On a small robot's suspension, this piece joins a wishbone to the steered knuckle. It swings in one and lets the other turn. Its two axes cross at right angles; measure from their crossing.

- Wishbone: a fork with 40.2 mm between its bush flanges. A 10 mm shoulder screw runs along the swing axis.
- Knuckle: an ear from 13 to 29 mm along the steering axis, with a polymer bush of 15 mm bore whose flange ends at 30 mm. A 15 × 21 × 1 mm shim lies on it.
- Steering stop: a 10 mm steel dowel in the ear, its centre 21.2 mm from the steering axis, stands 14 mm out toward the fork. It must meet this piece at 45° each way.
- Room: a turning drive joint begins at 35 mm.
- Loads: 1.1 kN pull along the steering axis; 2.6 kN across it at the bush; 35 N m against the stop.
- Outdoors, with grit. 1,600 a year.

The stop sets the material. Its contact lies 15 mm from the steering axis, so 35 N m presses with 2.3 kN over 10 mm of dowel. On aluminium the contact pressure would be near 930 MPa, about twice what 6061 bears without a dent. Steel is stiffer, so on it the pressure rises to 1,310 MPa, which takes a yield strength near 780 MPa. Common tempered 42CrMo4 of this size has 650 to 750, so I use 42CrMo4 tempered to a yield strength of at least 800 MPa, zinc-plated. The dowel bears the same pressure. As fitted it is an ISO 2338 one, unhardened, and would dent first; it must become a hardened one of the same size, ISO 8734.

Pin and block are one piece, so no joint can work loose. The 14.98 mm pin is turned first, then the block is milled and its 10 mm bore reamed. The block is 20 mm wide: at 45° the dowel's centre is 15 mm from the block's middle plane, less its 5 mm radius. It is 40 mm long, which leaves 0.2 mm of play in the fork.

A nut would not fit before the drive joint. A circlip groove at 31 mm does, and the pin ends at 33.6. Under 1.1 kN the groove's 15.6 mm² shoulder sees 70 MPa. Across the pin, 2.6 kN × 8 mm / 330 mm³ gives 63 MPa.

CAD program (build123d, mm):

```python
"""Kingpin block."""

from functools import cache
from build123d import *

Y = Vector(0, 1, 0)
Z = Vector(0, 0, 1)
LEAD_IN = 0.5


def both(half):
    """A closed outline from its right half."""
    return [*half, *[(-a, b) for a, b in reversed(half) if a]]


BLOCK_W = 40
BUSH = (10, 12, 9, 18, 1)  # bore, outside, length, flange, flange thickness
KING_BUSH, KING_NECK, KING_BLOCK, SHIM = (15, 17, 17, 23, 1), 13, 20, (15, 21, 1)  # KING_NECK: from a wishbone's pin to the knuckle
KING_CLIP = (14.3, 1, 1.1)  # DIN 471 for 15: groove, ring and groove width
KING_GROOVE = KING_NECK + KING_BUSH[2] + SHIM[2]


def pose(at, z=Z, x=None):
    """The place at a point whose own z points along z."""
    return Location(Plane(origin=at, z_dir=z, x_dir=x))


def prism(plane, outline, start, end, radius=0, mode=Mode.ADD):
    """An outline on a plane, from start to end along its normal."""
    with BuildSketch(plane.offset(start)) as sketch:
        Polygon(*outline, align=None)
        if radius:
            fillet(sketch.vertices(), radius)
    extrude(sketch.sketch, amount=end - start, dir=plane.z_dir, mode=mode)


def turned(profile, mode=Mode.ADD):
    """A (radius, z) outline revolved about z."""
    with BuildSketch(Plane.XZ) as sketch:
        Polygon(*profile, align=None)
    revolve(sketch.sketch, Axis.Z, mode=mode)


def drilled(profile, points, along):
    """A hole of this (radius, depth) outline at each point."""
    cutter = Solid.revolve(Face(Wire.make_polygon([(r, 0, z) for r, z in [(0, 0), *profile, (0, profile[-1][1])][:len(profile) + 1 + bool(profile[-1][0])]])), 360, Axis.Z)
    add([pose(at, along) * cutter for at in points], mode=Mode.SUBTRACT)


def led_in(d, length, at, along):
    """A through bore with a lead-in at each end."""
    r = d / 2
    drilled([(r + LEAD_IN, 0), (r, LEAD_IN), (r, length - LEAD_IN), (r + LEAD_IN, length)], [at], along)


@cache
def make_kingpin_block():
    """Swings in the wishbone about y; the kingpin is one piece with it, along z toward the knuckle."""
    half, r, groove, collar = KING_BLOCK / 2, KING_BUSH[0] / 2 - 0.01, KING_GROOVE + KING_CLIP[2], KING_NECK - 0.1
    with BuildPart() as part:
        prism(Plane.XY, both([(half, -BLOCK_W / 2), (half, BLOCK_W / 2)]), -half, half, 2)
        turned([(0, half), (half - 0.5, half), (half - 0.5, collar), (r, collar), (r, KING_GROOVE), (KING_CLIP[0] / 2, KING_GROOVE), (KING_CLIP[0] / 2, groove), (r, groove), (r, groove + 1), (r - LEAD_IN, groove + 1 + LEAD_IN), (0, groove + 1 + LEAD_IN)])
        led_in(BUSH[0], BLOCK_W, (0, BLOCK_W / 2, 0), -Y)
    return part.part


result = make_kingpin_block()
```
